This shaft is the core of the rubber roller that pulls the label web through a printer. Positions are x from the printer plate's front face.

- Rubber cover: 44 mm outside, from x = 26 to 214.
- Two ball bearings, bore 10, width 6, at x = 6 to 12 and 220 to 226. The second is pulled off with its support for service; the first locates the shaft.
- Behind the plate: a toothed pulley, bore 10, centred at x = -17.35, set screw at -27.5; and a double pulley, bore 10.03, from -38 to -64, set screw at -44.
- Peak torque from the toothed pulley is 5.4 N m. A counter-roller presses with 150 N along the cover.
- Pressure across the web must be even, or it wanders.
- 60 a year.

Even pressure calls for a stiff core, while the bearings and pulleys call for 10 mm ends. So I turn one stepped shaft from stainless 303, which machines freely and needs no plating on its bearing seats.

The core is 25 mm and leaves about 9.5 mm of rubber. Under 150 N at mid-span it bends by less than 0.01 mm. Between toothed pulley and roller, 5.4 N m puts 28 MPa of shear in the 10 mm section.

The first bearing seat is a tight fit, k5, against a 13 mm shoulder. The model draws it at 10.01 mm, 0.003 mm above that fit, so it must be finished to between 10.001 and 10.007 mm. The far seat is 9.99 mm, so its bearing slides off. The far shoulder stops at x = 219.4, 0.6 mm short of the bearing, so that heat and tolerances can't clamp the shaft endways.

A flat 1 mm deep runs from the tail to x = -21.35. Both set screws land on it, and their burrs can't jam the pulleys.

The model, in OpenSCAD:

```openscad
// Drive shaft. It lies along z, which is the brief's x: z = 0 is the plate's front face.

$fn = 96;
eps = 0.01;

// 6900 bearing
journal = 10;  // bore
width = 6;

// a shaft in a bearing, as drawn; finish to k5 where it turns, g6 where it stands or must come out
TIGHT = 0.01;
SLIP = -0.01;
DRIVE_CORE = 25;
DRIVE_X = [26, 214];
FLANGE_L = 12;
END_FLOAT = 0.6;
SIDE_X = [220, 232];
BELT_X = -17.35;
SPINDLE_FLAT = 1;
DRIVE_FLAT = [-64, BELT_X - 4];

shoulder = 13;  // diameter
edge = 0.5;     // chamfer at both ends

x0 = FLANGE_L;
x1 = SIDE_X[0] - END_FLOAT;
a = DRIVE_X[0];
b = DRIVE_X[1];
tail = DRIVE_FLAT[0];

// A body of revolution about z from [diameter, z] round its section.
module turned(steps) {
    rotate_extrude()
        polygon([for (s = steps) [s[0] / 2, s[1]]]);
}

difference() {
    turned([
        [0, tail],
        [journal + SLIP - 2 * edge, tail],
        [journal + SLIP, tail + edge],
        [journal + SLIP, x0 - width - 2],
        [journal + TIGHT, x0 - width],
        [journal + TIGHT, x0],
        [shoulder, x0],
        [shoulder, a],
        [DRIVE_CORE, a],
        [DRIVE_CORE, b],
        [shoulder, b],
        [shoulder, x1],
        [journal + SLIP, x1],
        [journal + SLIP, x1 + width - edge],
        [journal + SLIP - 2 * edge, x1 + width],
        [0, x1 + width]
    ]);

    // drive flat
    translate([-journal, journal / 2 - SPINDLE_FLAT, tail - eps])
        cube([2 * journal, journal, DRIVE_FLAT[1] - tail + eps]);
}
```
